- 600 a year, two per clamp: one at the left and one at the right of a forked jaw.
- It is the wearing piece that touches the workpiece's lug, beside the jaw, and must be replaceable.
- Datum: the face of the jaw's prong, 11 mm wide. Across it runs a slot 8 mm high and 2.7 mm deep. In the middle of the slot's floor is a hole, 6 mm across and 6.5 mm deep, its mouth countersunk at 90° to 7 mm. A 3 mm spring pin crosses that hole upright, 5 mm behind the datum.
- The lug needs at least 5 mm of contact beyond the prong's outer side. Nothing may stand out on the inner side.
- Load: 300 N on the part beside the jaw, in the direction that pulls the key out of its slot.

The load tries to lever the key out of its slot, so it needs a positive hold. I mill bar and stud from one piece of 42CrMo4, pre-hardened to about 30 HRC against wear, and nickel-finish it.

The bar is 3 mm thick and 7.9 mm high, flush with the prong inside and 5.5 mm out beyond it. Between the load and the stud's side are 5.35 mm: 300 × 5.35 / (7.9 × 3² / 6) = 135 MPa. The bar's inner end braces on the slot's floor, so the stud pulls with 300 × 13.75 / 5.5 = 750 N, or about 76 MPa beside its cross hole.

The stud is 5.8 mm in a 6 mm hole, so the slot alone sets the key's height and depth; the pin sets its place along the slot. Its cross hole is set 0.04 mm off the jaw's, and the pin draws the key down into the slot. The hole goes right through, so half a turn about the stud makes the key fit the other side.

CAD program (FreeCAD, mm):

```python
"""Prong key. The bar's outer face lies on z = 0 and the datum, the prong's face, on z = 0.3; the stud points up, into the jaw, and x runs upright in the jaw."""

import FreeCAD as App
import Part
from FreeCAD import Vector

EDGE = 0.3
KEY_H, KEY_T, KEY_PROUD, KEY_PLAY = 8, 3, 0.3, 0.1
STUD_D = 6
STUD_PLAY = 0.2
STUD_L = 6
STUD_ROOT = 0.5
STUD_R = (STUD_D - STUD_PLAY) / 2
PIN_D = 3
PIN_AT = 5
PIN_DRAW = 0.04  # the stud's hole lies off the jaw's, so that the pin draws the key into its slot
EYE_AT = KEY_PROUD + PIN_AT - PIN_DRAW
FORK_W = 41
FORK_GAP = 19
PRONG_W = (FORK_W - FORK_GAP) / 2
PRONG_KEY_OUT = 5.5


def rim(part, d, z):
    """The circular edge of diameter d at height z."""
    return [e for e in part.Edges if isinstance(e.Curve, Part.Circle) and abs(e.Curve.Radius - d / 2) < 1e-4 and abs(e.Curve.Center.z - z) < 1e-4]


def key_corners(jaw_w, out):
    """A key seen along its stud: flush with one side of its jaw, and standing out on the other."""
    half = (KEY_H - KEY_PLAY) / 2
    return [Vector(half, -jaw_w / 2 - out, 0), Vector(half, jaw_w / 2, 0), Vector(-half, jaw_w / 2, 0), Vector(-half, -jaw_w / 2 - out, 0)]


jaw_w = PRONG_W
out = PRONG_KEY_OUT

corners = key_corners(jaw_w, out)
bar = Part.Face(Part.makePolygon(corners + corners[:1])).extrude(Vector(0, 0, KEY_T))
bar = bar.makeFillet(EDGE, [e for e in bar.Edges if e.BoundBox.ZLength > KEY_T / 2])

stud = Part.makeCylinder(STUD_R, STUD_L, Vector(0, 0, KEY_T))
bar = bar.fuse(stud).removeSplitter()
bar = bar.makeFillet(STUD_ROOT, rim(bar, 2 * STUD_R, KEY_T))
bar = bar.makeChamfer(EDGE, rim(bar, 2 * STUD_R, KEY_T + STUD_L))

eye = Part.makeCylinder(PIN_D / 2, 2 * KEY_H, Vector(-KEY_H, 0, EYE_AT), Vector(1, 0, 0))
result = bar.cut(eye)
Part.show(result)
```
